This frame stands across a sprayer's engine bay, behind the tank, and carries a roof spine, two 200 N gas springs, an instrument panel (385 left, 93 to 265 up) and a generator hanger (118 to 292 left, 365 to 398 up). Positions are in mm from centreline and deck. Two M8 bolts pass through the deck at 372 each side, 20 behind the tank's wall; two M8 studs on that wall, at 60 each side and 392 up, with 2 mm shims between wall and frame, must brace the bay against a pull of 140 N. The spine is 60 x 6, top at 450.5. The springs' M5 screws sit at 265 each side, 408 up, and a small camera at 432 up on two M4 screws 28 apart. The cable of the tank's level sender passes through at 40 left, 424 up. The doors' inside passes through (416, 269), (339, 410) and (185, 449). Engine and pipes need the space within 325 of the centreline up to 220. Outdoors; 200 a year.

The hoop is one piece of 4 mm S235, laser cut, with its two feet folded back by 30 mm. A frame of welded tube would need a flat face added for each of the things that bolt on here.

Its outline follows the inside of the doors. The legs are 70 mm wide, so the window between them is 692 mm wide and engine and pipes pass freely. Above the window a band about 73 mm deep joins the legs and holds studs, springs and camera. A notch in its top edge takes the spine, which is welded in.

The holes for the deck bolts and wall studs are 10 mm for M8, which gives the welded frame 1 mm all round to find its place. The springs' holes are tapped M5 in the sheet. Two 12 mm holes take the camera's cable and a grommet for the tank's level sender.

It is powder coated with the rest of the bay frame, the threads masked.

CAD program (CadQuery, mm):

```python
"""Front hoop. Its top shows as the step behind the tank's roof; bolted to the tank's wall, it braces the bay against the fan's weight.
x = 0 is the tank's wall and +x the rear, y = 0 the centreline and -y the left side; z = 0 is the ground, 353 below the deck."""

import cadquery as cq

SIDES = (-1, 1)  # left, right
EDGE = 0.3  # cut edges of the large outer sheets and tubes are broken by this much
DECK_Z = 353
CROSS_XS = (-830, -430, -150, 20, 384)
HOOP_BOLT_Y = 372
WAIST_Y = 416
WAIST_Z = 622
ROOF_Y = 339
ROOF_Z = 763
WALL_STUDS = [(s * 60, 745) for s in SIDES]
BAY_X, BAY_Y, BAY_Z, HOOP_T, DOOR_T = (2, 402), 185, 802, 4, 1.5
SPINE_W, SPINE_T, BAY_TOP = 60, 6, BAY_Z + DOOR_T
STRUT_FOOT = (265, 761)
CAMERA_Z = 785
SENDER_LEAD = (-40, 777)
HOOP_GROMMET = (12, 8)


def both_sides(half):
    """An outline that is the same left and right."""
    return half + [(-y, z) for y, z in reversed(half)]


HOOP_HALF = [(WAIST_Y, DECK_Z), (WAIST_Y, WAIST_Z - 3), (ROOF_Y - 1, ROOF_Z - 1), (BAY_Y, BAY_Z - 1), (SPINE_W / 2, BAY_Z - 1), (SPINE_W / 2, BAY_TOP - SPINE_T)]
HOOP_FOOT, CAMERA_SCREW_Y = 30, 14

x, leg = BAY_X[0], WAIST_Y - 70
window = [(leg, DECK_Z), (leg, WAIST_Z - 10), (ROOF_Y - 50, ROOF_Z - 35)]
outline = window[::-1] + HOOP_HALF

wall = cq.Workplane("YZ", origin=(x, 0, 0))
feet = (
    cq.Workplane("XY", origin=(x + HOOP_FOOT / 2, 0, DECK_Z))
    .pushPoints([(0, s * (leg + WAIST_Y) / 2) for s in SIDES])
    .rect(HOOP_FOOT, WAIST_Y - leg)
    .extrude(HOOP_T)
)
hoop = wall.polyline(both_sides(outline)).close().extrude(HOOP_T).union(feet)

# the feet's bends, HOOP_T in radius on the inside
inner_corner = cq.selectors.BoxSelector(
    (x + HOOP_T - 1, -WAIST_Y - 1, DECK_Z + HOOP_T - 1),
    (x + HOOP_T + 1, WAIST_Y + 1, DECK_Z + HOOP_T + 1),
)
hoop = hoop.edges(inner_corner).fillet(HOOP_T)
hoop = hoop.edges("<X and <Z").fillet(2 * HOOP_T)


def is_cut_edge(e):
    """The edges between a sheet's two faces and its cuts."""
    if e.geomType() != "LINE":
        return True
    box, centre = e.BoundingBox(), e.Center()
    through = abs(e.Length() - HOOP_T) < 1e-4
    bend_line = box.ylen > 1 and centre.x < x + 2 * HOOP_T + 1 and centre.z < DECK_Z + 2 * HOOP_T + 1
    return not through and not bend_line


hoop = hoop.edges().filter(is_cut_edge).chamfer(EDGE)

hoop = hoop.cut(
    cq.Workplane("XY", origin=(0, 0, DECK_Z))
    .pushPoints([(CROSS_XS[3], s * HOOP_BOLT_Y) for s in SIDES])
    .circle(10 / 2)
    .extrude(HOOP_T)
)
for holes, d in (
    ([(s * CAMERA_SCREW_Y, CAMERA_Z) for s in SIDES], 4.5),
    ([(0, CAMERA_Z), SENDER_LEAD], HOOP_GROMMET[0]),
    (WALL_STUDS, 10),
    (both_sides([STRUT_FOOT]), 5),
):
    hoop = hoop.cut(cq.Workplane("YZ", origin=(x, 0, 0)).pushPoints(holes).circle(d / 2).extrude(HOOP_T))

result = hoop
```
